A belt axis is driven by a stepper motor under its bed. The belt pulls the 8 mm shaft sideways, so the shaft's free end needs support. Heights are from the channel's floor, distances from the shaft's axis.

- Motor face at -6; shaft end at 32.
- Pulley: 23 mm over its flanges, from 7 to 25 high. The belt leaves to one side at height 16. The motor pulls it with up to 155 N, and its pretension comes on top.
- Outer bearing: 8 x 12 x 3.5 mm, with thin rings.
- Channel: 31 mm wide, with a 6 mm aluminium floor.
- Guide blocks pass on both sides, 16 mm apart, above height 26. They reach up to 15.5 mm past the axis, away from the belt.
- Beyond them the headroom is 33 mm.
- The support must adapt to the shaft's position.
- 1,800 a year.

The belt pulls 22 mm from the motor's face and the bearing sits 36 mm out. With the motor's own bearing some 6 mm behind the face, the outer one takes about two thirds of the load. The motor's 155 N puts 103 N on it, and the pretension of both strands adds to that. With 80 N in each strand, about half the motor's pull, the shaft carries up to 155 + 2 x 80 = 315 N, and this bearing 210 N. The only free place for a foot is behind the pulley, beyond the guide blocks. From there an arm reaches back over the pulley.

The arm is 14.6 mm wide, which leaves 0.7 mm to each guide block. Its underside is at 26, 1 mm above the pulley, and its top is flush with the shaft's end. The upright part starts 13 mm from the axis, 1.5 mm clear of the flange.

The bearing's seat is 12.02 mm, for bonding; a press fit would pinch the thin rings. The foot is 28 x 13 mm, with two M4 screws in 4.5 mm holes. That play lets the shaft centre the bracket before the screws are tightened. It is milled from 6061 bar, the seat together with the outline, and the arm is then undercut from the foot's side.

The part in build123d (millimetres):

```python
"""Pulley bracket. Its arm reaches over the pulley and carries the shaft's outer bearing, which takes two thirds of the belt's pull. The shaft centres it before its screws are tightened. Height 0 here is 22 mm above the channel's floor."""

import math
from build123d import *

CLEARANCE = {3: 3.4, 4: 4.5, 5: 5.5, 6: 6.6}
COUNTERBORE = {3: 6.5, 4: 8, 5: 9.5}
BED_FLOOR = -22
SHAFT_D = 8
PULLEY_BEARING = (SHAFT_D, 12, 3.5, 9.2)
BOND_PLAY = 0.02  # the thin rings of the MR128 are bonded with retaining compound; a press fit would pinch them
ARM_SEAT = PULLEY_BEARING[1] + BOND_PLAY
ARM_W, ARM_C, ARM_ROOT_A, ARM_BORE = 14.6, (4, 10), 13, 10.5  # the pulley bracket's arm passes between the guide blocks
ARM_FOOT_A, ARM_FOOT_W, ARM_SCREW_B, ARM_SINK = (20, 33), 28, 8.5, 7.5
DOWN = (0, 0, -1)
ON_BASE = (Align.CENTER, Align.CENTER, Align.MIN)
CUT = Mode.SUBTRACT


def block(x, y, z, mode=Mode.ADD):
    """A box between three pairs of limits."""
    with Locations((sum(x) / 2, sum(y) / 2, sum(z) / 2)):
        Box(abs(x[1] - x[0]), abs(y[1] - y[0]), abs(z[1] - z[0]), mode=mode)


def patch(x, y, mode=Mode.ADD, radius=0):
    """A rectangle of a sketch between two pairs of limits."""
    with Locations((sum(x) / 2, sum(y) / 2)):
        w, h = abs(x[1] - x[0]), abs(y[1] - y[0])
        RectangleRounded(w, h, radius, mode=mode) if radius else Rectangle(w, h, mode=mode)


def boss(d, spots, way, length, mode=Mode.ADD):
    with Locations(*[Plane(spot, z_dir=way) for spot in spots]):
        Cylinder(d / 2, length, align=ON_BASE, mode=mode)


def drill(d, spots, way, depth):
    boss(d, spots, way, depth, CUT)


def counterbore(size, spots, way, depth, sink):
    drill(CLEARANCE[size], spots, way, depth)
    drill(COUNTERBORE[size], spots, way, sink)


def lead_in(d, spots, way, size):
    """A 90 degree cone at the mouth of a hole of diameter d."""
    with Locations(*[Plane(spot, z_dir=way) for spot in spots]):
        Cone(d / 2 + size, d / 2, size, align=ON_BASE, mode=CUT)


def near(shape, spots):
    """The vertices of a sketch that lie at these spots."""
    return [v for v in shape.vertices() if any(math.dist((v.X, v.Y), spot) < 0.01 for spot in spots)]


ARM_SCREWS = [(sum(ARM_FOOT_A) / 2, s * ARM_SCREW_B, ARM_C[1]) for s in (-1, 1)]

half, foot, top = ARM_W / 2, ARM_FOOT_W / 2, ARM_C[1]
with BuildPart() as bracket:
    with BuildSketch(Plane.XY.offset(BED_FLOOR)) as outline:
        Circle(half)
        patch((0, ARM_FOOT_A[0]), (-half, half))
        patch(ARM_FOOT_A, (-foot, foot), radius=1)
        fillet(near(outline, [(ARM_FOOT_A[0], s * half) for s in (-1, 1)]), 4.5)
    extrude(amount=top - BED_FLOOR)
    block((-half, ARM_ROOT_A), (-half, half), (BED_FLOOR, ARM_C[0]), CUT)
    drill(ARM_BORE, [(0, 0, top)], DOWN, top - ARM_C[0])
    drill(ARM_SEAT, [(0, 0, top)], DOWN, PULLEY_BEARING[2])
    lead_in(ARM_SEAT, [(0, 0, top)], DOWN, 0.3)
    counterbore(4, ARM_SCREWS, DOWN, top - BED_FLOOR, ARM_SINK)

result = bracket.part
```
